The last axis of a small robot turns its tool, and this piece carries that axis's motor and bearing on the wrist. Datum: the tool axis, with heights from the wrist axis. It bolts to a flat face 30 mm behind, by M4 screws 14 mm either side, 6 mm below and 18 mm above, and two 3 mm dowels on the centre line at those heights. The bearing, 26 × 12 mm with a 10 mm bore, stands 28.5 mm down; a cap slides over its top 2 mm. The motor is 42 mm square, starts 8 mm down, and stands on four M3 spacers, 18 mm long, on a 31 mm square. A flange turns 31 mm down, with a groove at 25.75 mm radius for a 4 mm stop pin. A flat sensor and a cable clip go on the side edges. Tilting load is about 1 N m. 20 a year.

The bearing has to be square to the wrist's face, so I mill both from one piece of 6061: a shelf below and an upright behind.

The motor reaches 21 mm back and the wrist's face is at 30 mm, which leaves 9 mm. The upright takes 8.5 mm, enough to sink the M4 heads flush. One dowel enters a round hole and the other a slot, so the pins' distance isn't critical.

The shelf is 4 mm thick, with its top 26 mm down to suit the spacers. It is too thin for a 12 mm bearing, so a 32 mm boss rises round it and a web ties that to the upright. The seat is 10 mm deep, which leaves the top 2 mm of the ring for the cap, and a 1.5 mm lip supports it from below. The stop pin goes in under the upright, where there's metal for an 8.5 mm deep hole.

The part in OpenSCAD (millimetres):

```openscad
// Tool mount.

$fn = 96;
eps = 0.01;

HAND = 85;
PITCH = [[2.5, 0.45], [3, 0.5], [4, 0.7], [5, 0.8], [6, 1.0]];
CORE = [[2.5, 2.05], [3, 2.5], [4, 3.3], [5, 4.2], [6, 5.0]];
CLEAR = [[2.5, 2.9], [3, 3.4], [4, 4.5], [5, 5.5], [6, 6.6]];
FLUSH_HEAD = 1.12;
DRILL_POINT = 140;
LEAD_IN = 0.5;
PRESS = 0.02;
// room for the second dowel of a pair, along its slot and across it
DOWEL_FLOAT = 1;
DOWEL_PLAY = 0.02;

// rotations that turn +z out of the work
UP = [0, 0, 0];
DOWN = [180, 0, 0];
FRONT = [0, -90, 0];
OVER = [-90, 0, 0];
UNDER = [90, 0, 0];

function corners(x, y, centre = [0, 0]) =
    [for (i = [-1, 1], j = [-1, 1]) centre + [i * x, j * y]];
function at_z(z, points) = [for (p = points) [p[0], p[1], z]];
function at_x(x, points) = [for (p = points) [x, p[0], p[1]]];

// B3000: two rows, angular contact
B3000_OUTSIDE = 26;
B3000_WIDTH = 12;
B3000_ABUTMENT = 21;
B3000_SEAT = B3000_OUTSIDE - PRESS;  // N7

NEMA17_HOLES = corners(15.5, 15.5);
SENSOR_SCREWS = [[-1, 0], [6, 0]];
FORK_R = 27.5;
FORK_END = -55;
MOUNT_BACK = HAND + FORK_END;
MOUNT_T = 8.5;
MOUNT_HALF = 23;
SHELF_UNDER = -30;
SHELF_TOP = -26;
TOOL_SEAT = -28.5;
SHELF_CORNER = 7;
TOOL_BOSS = 32;
WEB_CORNER = 6.5;
TOOL_BEARING_TOP = TOOL_SEAT + B3000_WIDTH;
CAP_GRIP = 2;
TOOL_BOSS_TOP = TOOL_BEARING_TOP - CAP_GRIP;
// in the upright's edge at -y, where the cable clip goes: length, width and depth
TOOL_SLOTS = [-11, 10];
TOOL_SLOT = [4.5, 2, 2];
TOOL_SCREWS = corners(14, 12, [0, 6]);
TOOL_DOWELS = [[0, -6], [0, 18]];
TOOL_SENSOR_AT = [MOUNT_BACK - MOUNT_T / 2, -13];
CORD_SCREW = [MOUNT_BACK - MOUNT_T / 2, -MOUNT_HALF, 23];
TOOL_STOP_R = MOUNT_BACK - MOUNT_T / 2;
TOOL_STOP_D = 4;
TOOL_STOP_DEPTH = 8.5;

face = MOUNT_BACK - MOUNT_T;

// A stepped hole, rows of [radius, depth], into the face that looks along way.
// With a point it is blind, without one it goes through.
module sink(points, way, steps, point = false, angle = DRILL_POINT) {
    last = steps[len(steps) - 1];
    r = last[0];
    depth = last[1];
    end = point ? [[0, -depth - r / tan(angle / 2)]]
                : [[r, -depth - eps], [0, -depth - eps]];
    profile = concat(
        [[0, eps], [steps[0][0], eps]],
        [for (s = steps) [s[0], -s[1]]],
        end
    );
    for (p = points)
        translate(p) rotate(way) rotate_extrude() polygon(profile);
}

module drilled(points, way, d, depth) {
    sink(points, way, [[d / 2, 0], [d / 2, depth]]);
}

// A blind thread, with its tap hole three pitches deeper.
module tapped(points, way, m, depth) {
    core = lookup(m, CORE) / 2;
    sink(points, way, [
        [m / 2, 0], [m / 2, depth],
        [core, depth], [core, depth + 3 * lookup(m, PITCH)]
    ], true);
}

// Reamed to depth, in a hole drilled 1 deeper.
module dowel_holes(points, way, d, depth, tight = PRESS) {
    r = (d - tight) / 2;
    sink(points, way, [
        [r, 0], [r, depth],
        [d / 2 - 0.1, depth], [d / 2 - 0.1, depth + 1]
    ], true);
}

// Takes the second dowel of a pair. It points at the first, so it clocks the piece and leaves their distance free.
module dowel_slot(pair, way, d, depth) {
    along = (pair[0] - pair[1]) / norm(pair[0] - pair[1]);
    hull()
        for (i = [-1, 1])
            translate(pair[1] + i * DOWEL_FLOAT / 2 * along)
                rotate(way)
                    translate([0, 0, -depth - eps])
                        cylinder(d = d + DOWEL_PLAY, h = depth + 2 * eps);
}

module countersunk(points, way, m, depth) {
    head = FLUSH_HEAD * m;
    r = lookup(m, CLEAR) / 2;
    sink(points, way, [[head, 0], [r, head - r], [r, depth]]);
}

// A seat with its lead-in; through: diameter and depth of the hole behind its shoulder.
module bored(point, way, d, depth, through) {
    sink([point], way, [
        [d / 2 + LEAD_IN, 0], [d / 2, LEAD_IN], [d / 2, depth],
        [through[0] / 2, depth], [through[0] / 2, through[1]]
    ]);
}

module shelf() {
    translate([0, 0, SHELF_UNDER])
        linear_extrude(SHELF_TOP - SHELF_UNDER)
            hull() {
                for (i = [-1, 1])
                    translate([SHELF_CORNER - MOUNT_HALF, i * (MOUNT_HALF - SHELF_CORNER)])
                        circle(SHELF_CORNER);
                translate([face, -MOUNT_HALF])
                    square([MOUNT_T, 2 * MOUNT_HALF]);
            }
}

module upright() {
    translate([face, -MOUNT_HALF, SHELF_UNDER])
        cube([MOUNT_T, 2 * MOUNT_HALF, FORK_R - SHELF_UNDER]);
}

module boss() {
    x = face - WEB_CORNER;
    y = sqrt(pow(TOOL_BOSS / 2 + WEB_CORNER, 2) - x * x);
    translate([0, 0, SHELF_TOP - eps])
        linear_extrude(TOOL_BOSS_TOP - SHELF_TOP + eps) {
            // a web to the upright
            difference() {
                polygon([[0, 0], [x, -y], [face + eps, -y], [face + eps, y], [x, y]]);
                for (i = [-1, 1])
                    translate([x, i * y]) circle(WEB_CORNER);
            }
            circle(d = TOOL_BOSS);
        }
}

module clip_slots() {
    for (z = TOOL_SLOTS)
        hull()
            for (i = [-1, 1])
                translate([
                    MOUNT_BACK + i * (TOOL_SLOT[0] - TOOL_SLOT[1] / 2),
                    TOOL_SLOT[2] - MOUNT_HALF,
                    z
                ])
                    rotate(UNDER)
                        cylinder(d = TOOL_SLOT[1], h = TOOL_SLOT[2] + eps);
}

difference() {
    union() {
        shelf();
        upright();
        boss();
    }
    bored([0, 0, TOOL_BOSS_TOP], UP, B3000_SEAT, TOOL_BOSS_TOP - TOOL_SEAT,
          [B3000_ABUTMENT, TOOL_BOSS_TOP - SHELF_UNDER]);
    drilled(at_z(SHELF_UNDER, NEMA17_HOLES), DOWN, 3, SHELF_TOP - SHELF_UNDER);
    dowel_holes([[TOOL_STOP_R, 0, SHELF_UNDER]], DOWN, TOOL_STOP_D, TOOL_STOP_DEPTH);
    countersunk(at_x(face, TOOL_SCREWS), FRONT, 4, MOUNT_T);
    drilled(at_x(face, [TOOL_DOWELS[0]]), FRONT, 3, MOUNT_T);
    dowel_slot(at_x(face, TOOL_DOWELS), FRONT, 3, MOUNT_T);
    tapped([for (s = SENSOR_SCREWS) [TOOL_SENSOR_AT[0], MOUNT_HALF, TOOL_SENSOR_AT[1] - s[0]]],
           OVER, 3, 6);
    tapped([CORD_SCREW], UNDER, 3, 5);
    clip_slots();
}
```
